This arm carries one drive wheel of an indoor robot and lets it follow the floor. We need 600 a year.

Take the pivot as datum, x along the arm, y to its upper side.
- Pivot: an 8 mm shoulder screw in two pressed bushes, 10 mm outside, each with a 1 mm flange. The fork around them is 22.2 mm wide.
- Axle: 16 mm, parallel to the pivot, at x 110, y -4.5. It has a flat 6 mm below its centre. A steel cap with two M6 screws, 36 mm apart, presses on that flat from below.
- Spring: 18 mm outside, standing on the upper side at x 165. An 8 mm post runs down its middle and through the arm, and stays still while the arm swings 8 degrees down and 7 up.
- Anti-roll bar: on the underside, two M5 screws at x 20 and 36.

The tyre bears 98 N, 60 mm to one side of the arm. The wheel unit must come off downward.

The arm is milled from 6061 flat bar in three set-ups. It is 20 mm wide: with two 1 mm bush flanges that makes 22 mm, and leaves 0.2 mm of play in the fork.

The offset wheel twists it with 98 × 60 = 5.9 N m, about 7 MPa in the 20 x 13.5 mm section that is left over the axle. So the fittings set the size, not strength.

The axle's seat is open below, and the wheel unit drops out once the cap is off. The underside lies at y -10 and the axle's flat at -10.5, so the cap clamps the axle before it can touch the arm. Above the seat the back rises to 17 mm, which leaves 13.5 mm of metal over the axle and depth for the M6 threads.

The post passes through a slot 15 mm long and 11 mm wide. The length allows for the swing; the width leaves 1.5 mm at each side of the post, and 4.5 mm walls under the spring.

The part in build123d (millimetres):

```python
"""Swing arm. X runs from the pivot up to the tail, Y is its upper side. The axle lies in a seat that is open below."""

import math
from build123d import *

AXLE_D = 16
ARM_W = 20
ARM_H = 20
ARM_L = 183
ARM_HUMP = 17
PIVOT_TO_AXLE = 110
AXLE_DROP = -4.5
PIVOT_TO_SPRING = 165
BUSH_D = 10
CAP_SCREWS = 18
ARM_SLOT = (15, 11)
ROLL_BAR_AT = 28
ROLL_BAR_SCREWS = 8
SIDES = (1, -1)


def rounded_face(points):
    """A polygon in XY; a third number at a corner is its radius."""
    face = Face(Wire.make_polygon([(p[0], p[1], 0) for p in points]))
    for x, y, radius in (p for p in points if len(p) > 2 and p[2]):
        face = face.fillet_2d(radius, [min(face.vertices(), key=lambda v: math.hypot(v.X - x, v.Y - y))])
    return face if face.normal_at().Z > 0 else -face


def arm_outline():
    half = ARM_H / 2
    return rounded_face([(-half, -half, half - 1), (ARM_L, -half, 2), (ARM_L, half, 2), (PIVOT_TO_AXLE + 38, half, 8), (PIVOT_TO_AXLE + 26, ARM_HUMP, 8),
                         (PIVOT_TO_AXLE - 26, ARM_HUMP, 8), (PIVOT_TO_AXLE - 38, half, 8), (-half, half, half - 1)])


with BuildPart() as arm:
    extrude(arm_outline(), amount=ARM_W / 2, both=True)
    Hole(BUSH_D / 2)
    with BuildSketch():
        with Locations((PIVOT_TO_AXLE, AXLE_DROP - AXLE_D / 2)):
            SlotCenterToCenter(AXLE_D, AXLE_D, rotation=90)
    extrude(amount=ARM_W, both=True, mode=Mode.SUBTRACT)
    with Locations(Plane.XZ):
        with Locations(*[(PIVOT_TO_AXLE + s * CAP_SCREWS, 0) for s in SIDES]):
            Hole(6 / 2)
        with Locations(*[(ROLL_BAR_AT + s * ROLL_BAR_SCREWS, 0) for s in SIDES]):
            Hole(5 / 2)
    with BuildSketch(Plane.XZ):  # the spring post passes here
        with Locations((PIVOT_TO_SPRING + 1.5, 0)):
            SlotOverall(*ARM_SLOT)
    extrude(amount=ARM_H, both=True, mode=Mode.SUBTRACT)

result = arm.part
```
